- Clear cover over a setting scale on top of a camera. The user reads a moving pointer and marks through it.
- Recess: 19.1 x 5.1 mm, 0.8 mm deep, with square corners. Datum is the centre of its floor.
- The pointer moves in a slot through the floor, with its tip 0.1 mm below floor level. Nothing may hang into the slot.
- A 1.8 mm hole through the floor, 8 mm from the centre along the recess, is free for any moulding mark. It lies to the right, seen from above with the slider's side nearest.
- A finger slider works beside one long edge, 1.9 mm away, so fingertips rub across that edge.
- Must stay clear under pocket wear and keep dust out of the slot.
- Two in each camera: 400,000 a year.

Reading a pointer needs a flat, clear pane with nothing in the view, so this is a plain acrylic block moulded between polished faces and glued into the recess.

It measures 19 x 5 mm, which leaves 0.05 mm all round. At 1.15 mm thick it fills the 0.8 mm recess and stands 0.35 mm proud. The underside is flat and rests on the floor, so the pointer runs free beneath it.

The proud edge beside the slider would be sharp under a fingertip. A 0.5 mm chamfer takes it off and starts below the surrounding surface. The other edges stay square.

The gate is a pin on the underside, 8 mm from the middle, where its mark drops into the free hole. The pane then sits flat without trimming, and the view stays clean.

The model, in CadQuery:

```python
"""Symbol window."""

import cadquery as cq

WINDOW = (19, 5)

result = (
    cq.Workplane("XY")
    .box(WINDOW[0], WINDOW[1], 1.15, centered=(True, True, False))
    .faces(">Z")
    .edges("<Y")
    .chamfer(0.5)
)
```
